Background: in a screw terminal, a moving part is drawn up by the screw and squeezes the wire against a fixed bar. Design the moving part. Datum: the screw's axis, at the bar's underside.

- Bar: 7.5 wide, 1.5 mm thick, passing right through the part.
- Screw: M4, from above, its tip standing on the bar and its head 20 mm higher. At 1.2 N m it pulls with 1,500 N.
- Travel 10 mm, shutting to 0.2 mm. The wire must not spread past the bar's sides.
- The guiding pocket is 11.4 wide and 8.4 mm long, with its floor 18.5 mm down. Across its middle stands a rib 1.8 mm thick, its top 11.7 mm down, which stops the opened part. In front is a recess 8 mm wide and 2.25 mm deep.
- The wire comes through a hole 6.5 wide and 7.5 mm high, its top level with the bar's underside. When the clamp is shut, no wire may slip in underneath the part.
- The screw must not shake loose.
- 200,000 a year.

A strip folded into a closed box does this with no machining except the thread. It is DC01, 1.5 mm thick, wrapped on a multi-slide.

The inside is 8 mm wide, 0.25 mm clear of the bar on each side, and 12 mm high for the bar plus the opening. The ends lap over the top, which gives 3 mm of thread, a little over four turns. Under load the two layers shift against each other and jam the screw.

A thin solid wire loads the floor at its middle. The walls are the same strip and give, so the floor's ends are not built in. Taken as free, 1500 x 9.5 / 4 = 3,560 N mm on a section of 3 mm³ gives 1,190 MPa at most. Soft DC01 would fold, so the cage is case-hardened 0.3 mm deep on both faces, then zinc plated and baked. The hard layers alone carry the moment at 3,560 / (8 x 0.3 x 1.2) = 1,240 MPa, which a case of 600 HV stands. The clamp still needs a torque test.

An apron 6 mm wide bends down from the front of the floor. It reaches 8 mm below the clamping face, so it covers the wire's hole when the cage is up.

The model, in OpenSCAD:

```openscad
// Cage. The origin is on the screw's axis at the clamping face, which lies
// 0.2 mm below the bar's underside when shut and 10.2 mm below it when open.
// Z points up, and the wire comes from +X.

$fn = 96;

SCREW_D = 4;
CAGE_T = 1.5;
CAGE_R = 0.75;
CAGE_L = 8;
CAGE_W = 11;
CAGE_IN = 12;
CAGE_LAP = 0.05;
APRON_W = 6;  // shuts the entry under a raised cage
APRON_H = 8;

function unit(v) = v / norm(v);
function left(v) = [-v.y, v.x] / norm(v);

// Arc about the right-angled corner b, shifted to the left of the middle line.
function bend(a, b, c, radius, shift) =
    let (
        u = unit(b - a),
        w = unit(c - b),
        centre = b + radius * (w - u),
        r = radius - sign(cross(u, w)) * shift,
        steps = $fn / 4
    )
    [for (i = [0 : steps])
        let (t = 90 * i / steps)
        centre + r * (u * sin(t) - w * cos(t))];

// One side of a bent strip, from its first end to its last.
function side(points, radius, shift) =
    let (n = len(points))
    [
        points[0] + shift * left(points[1] - points[0]),
        for (i = [1 : n - 2])
            each bend(points[i - 1], points[i], points[i + 1], radius, shift),
        points[n - 1] + shift * left(points[n - 1] - points[n - 2])
    ];

function reversed(list) = [for (i = [len(list) - 1 : -1 : 0]) list[i]];

// Section of a bent strip about its middle line.
module strip(points, thickness, radius) {
    middle = radius + thickness / 2;
    polygon(concat(
        side(points, middle, thickness / 2),
        reversed(side(points, middle, -thickness / 2))
    ));
}

// Middle line of the cage's strip; its ends lap at the top, and under load
// they jam the screw against shaking loose.
function cage_line() =
    let (
        y = (CAGE_W - CAGE_T) / 2,
        low = -CAGE_T / 2,
        high = CAGE_IN + CAGE_T / 2,
        over = high + CAGE_T + CAGE_LAP
    )
    [[y - CAGE_T / 2 - CAGE_R, high], [-y, high], [-y, low], [y, low], [y, over], [-y, over]];

// Middle line of the apron, bent down from the front of the cage's floor.
function apron_line() =
    let (x = CAGE_L / 2 + CAGE_R + CAGE_T / 2)
    [[0, -CAGE_T / 2], [x, -CAGE_T / 2], [x, -APRON_H]];

module cage() {
    difference() {
        union() {
            rotate([90, 0, 90])
                linear_extrude(height = CAGE_L, center = true)
                    strip(cage_line(), CAGE_T, CAGE_R);
            rotate([90, 0, 0])
                linear_extrude(height = APRON_W, center = true)
                    strip(apron_line(), CAGE_T, CAGE_R);
        }
        translate([0, 0, CAGE_IN - 1])  // M4
            cylinder(h = 4 * CAGE_T, d = SCREW_D);
    }
}

cage();
```
